- Each robot vacuum has a fan held between a duct below and a cover above, with one of these parts at each face.
- Below: the fan's flat face is 58 mm across with an inlet of 26 mm; the duct's opening is 30 mm.
- Above: the fan's face is 54 mm across; the cover has a 26 mm hole at its centre.
- Both gaps are 1.4 mm when the cover is screwed down.
- The lower one must stop air from leaking past the inlet at 13 kPa. Both must keep the vibration of a 62,000 rpm rotor out of the housing.
- The same part should serve both places.
- 400,000 a year.

A soft ring can seal and cushion at once, so I choose foam. Cut from 2 mm sheet and squeezed to 1.4 mm, it is pressed by 30 %: enough to close the gap, while still soft enough to isolate the fan.

The smaller upper face limits the outside to 54 mm. The duct's 30 mm opening sets the bore, so no foam hangs in the air stream. That leaves a band 12 mm wide, a long path for a leak and a broad seat for the fan.

Being round, the ring fits either way up and at any angle, and one die serves both places.

The part in FreeCAD (millimetres):

```python
"""Fan seal."""

import FreeCAD as App
import Part
from FreeCAD import Vector

FOAM = 2
FAN_D = 58
FAN_SEAL = (FAN_D - 4, 30)

thickness = FOAM

outer = Part.makeCylinder(FAN_SEAL[0] / 2, thickness)
inner = Part.makeCylinder(FAN_SEAL[1] / 2, thickness + 2, Vector(0, 0, -1))

result = outer.cut(inner)
Part.show(result)
```
